A robot's column must be joined to the base joint that turns it after a cover with a 103 mm opening has been slid over the column's foot, and the joint's body, 115 mm across, blocks any screwdriver from below within that width. This part makes the connection, for 155 N m of twist and 217 N m of tipping at peak. On the common axis, the column offers a flat foot 97 mm across, a 72 mm bore, eight M5 threads on an 85 mm circle and a radial slot for a 4 mm dowel at radius 42.5; the joint offers a flat rim 136 mm across, a 64 mm spigot 3 mm high, eight 5.5 mm holes on a 126 mm circle and a fixed 4 mm dowel at radius 63, at the same angle as the column's slot, with all screws half a pitch off the dowels. The robot is built 100 times a year.

No rim that a driver can reach would pass the cover's opening, so the rim has to be added after the cover. I turn a flat ring from 7075-T6, 136 mm across and 9 mm thick, 7 at the rim.

Eight M5 go up into the column first. Their heads sink 5.3 mm, clear of the joint's face, over 3.7 mm of metal. Then eight M5 come up outside the joint's body into threads through the rim.

Friction carries the twist: 8 x 6 kN x 0.15 x 42.5 mm = 306 N m at the column and 454 at the rim, at an assumed preload, against 155. Tipping adds 4 x 217 / (8 x 0.085) = 1.3 kN to the worst inner screw.

A 72 mm spigot and a 64 mm bore do the centring. A round dowel hole at the rim would fight the bore, so the joint's dowel enters a radial slot, 4.05 x 5.05 mm, and only sets the angle.

CAD program (CadQuery, mm):

```python
"""Turret plate. Screwed under the turret once the lid is on its neck; its rim stands out past the gear, where a driver reaches from below."""

import cadquery as cq

TURRET_SLEEVE_D = 97
TURRET_BORE = 72
TURRET_PCD = 85
PLATE_D, PLATE_PCD, PLATE_BORE, PLATE_T, PLATE_RIM_T, PLATE_CLAMP, PLATE_SCREWS = 136, 126, 64, 9, 7, 3.7, 8  # clamps the turret, face to face, on the J1 flange
SLIP = 0.02
BREAK = 0.4  # lead-in chamfer
DOWEL_D = 4
DOWEL_SEAT = DOWEL_D - 0.02  # the hole that holds it
DOWEL_SLOT_W, DOWEL_FLOAT = DOWEL_D + 0.05, 0.5  # a radial slot that takes it, and its room each way: the pilot centres and the dowel only clocks
CLEARANCE = {2: 2.4, 2.5: 2.9, 3: 3.4, 4: 4.5, 5: 5.5}
SPOT_D = {3: 6.5, 4: 8, 5: 10}
SPIGOT_H = 3


def back(z):
    """A face at height z that looks down."""
    return cq.Plane(origin=(0, 0, z), xDir=(1, 0, 0), normal=(0, 0, -1))


top, land = PLATE_T + SPIGOT_H, TURRET_SLEEVE_D + 3
inner, outer = cq.selectors.RadiusNthSelector(0), cq.selectors.RadiusNthSelector(-1)

plate = (
    cq.Workplane("XZ")
    .polyline([
        (PLATE_BORE / 2, top),
        ((TURRET_BORE - SLIP) / 2, top),
        ((TURRET_BORE - SLIP) / 2, PLATE_T),
        (land / 2, PLATE_T),
        (land / 2 + 2, PLATE_RIM_T),
        (PLATE_D / 2, PLATE_RIM_T),
        (PLATE_D / 2, 0),
        (PLATE_BORE / 2, 0),
    ])
    .close()
    .revolve(360, (0, 0, 0), (0, 1, 0))
)

plate = plate.edges("%CIRCLE").edges(outer).edges(">Z").chamfer(0.8)
plate = plate.faces("<Z").edges(outer).chamfer(BREAK)
plate = plate.faces("<Z").edges(inner).chamfer(0.6)
plate = plate.faces(">Z").edges(outer).chamfer(0.6)
plate = plate.faces(">Z").edges(inner).chamfer(BREAK)

under = cq.Workplane(back(0))
half_pitch = 180 / PLATE_SCREWS

# turret screws
plate = (
    plate.copyWorkplane(under)
    .polarArray(TURRET_PCD / 2, half_pitch, 360, PLATE_SCREWS)
    .cboreHole(CLEARANCE[5], SPOT_D[5], PLATE_T - PLATE_CLAMP)
)

# plate screws, tapped
plate = (
    plate.copyWorkplane(under)
    .polarArray(PLATE_PCD / 2, half_pitch, 360, PLATE_SCREWS)
    .hole(5)
)

# turret dowel, reamed
plate = plate.copyWorkplane(under).pushPoints([(TURRET_PCD / 2, 0)]).hole(DOWEL_SEAT)

# dowel slot, long toward the pilot
plate = (
    plate.copyWorkplane(under)
    .pushPoints([(PLATE_PCD / 2, 0)])
    .slot2D(2 * DOWEL_FLOAT + DOWEL_SLOT_W, DOWEL_SLOT_W)
    .cutThruAll()
)

result = plate
```
